One pin is to serve six pivots under a floor-cleaning robot: three ends of lifting actuators, two small wheels and a rolling joint. That makes 1800 a year.

Every fork is 3.04 mm thick, 38.1 mm wide inside and 44.2 mm outside. Five are stainless with reamed 10 mm holes; the sixth is coated mild steel with a 10.3 mm slot, in which the pin slides. The worst load is 1000 N from an actuator eye 20 mm wide in the middle of the fork. Movement is slow and through small angles, except at the wheels, which run on the pin. Detergent water reaches all of it and nobody will grease it. A fitter must be able to take the pin out with hand tools.

Stainless pins tend to gall in stainless forks when they run wet and dry of grease, so this one is phosphor bronze, turned from bar and left bare.

The shank is 9.95 mm, a free fit in the reamed holes. With 1000 N on the 20 mm eye the bending moment is 500 × (20.6 − 5) = 7.8 N m, which gives about 80 MPa, far below the yield of drawn bronze.

A 15 mm head, 3 mm thick, stops it on one side. On the other, a groove of 8 mm diameter and 1.05 mm width takes a standard DIN 6799 clip, which comes off with pliers. The groove starts 0.8 mm outside the fork, so the clip never pinches it. Another 3.15 mm of shank backs the clip up, with a 0.7 mm chamfer for threading the pin through fork and eye.

The part in CadQuery (millimetres):

```python
"""Short pin."""

import cadquery as cq

T30 = 3.04
PIN_D = 10
PIN_PLAY = 0.05
END_PLAY = 0.8
FORK_IN = 38.1
FORK_X = FORK_IN / 2 + T30


def clevis_pin(grip):
    """A headed pin with the groove of a DIN 6799 clip; the head bears at z = 0."""
    groove, end = -grip - END_PLAY, -grip - 5
    return (
        cq.Workplane("XY")
        .circle(15 / 2)
        .extrude(3)
        .faces(">Z")
        .edges()
        .chamfer(0.7)
        .union(
            cq.Workplane("XY", origin=(0, 0, end))
            .circle((PIN_D - PIN_PLAY) / 2)
            .extrude(-end)
            .faces("<Z")
            .edges()
            .chamfer(0.7)
        )
        .cut(
            cq.Workplane("XY", origin=(0, 0, groove - 1.05))
            .circle(15 / 2)
            .circle(8 / 2)
            .extrude(1.05)
        )
    )


result = clevis_pin(2 * FORK_X)
```
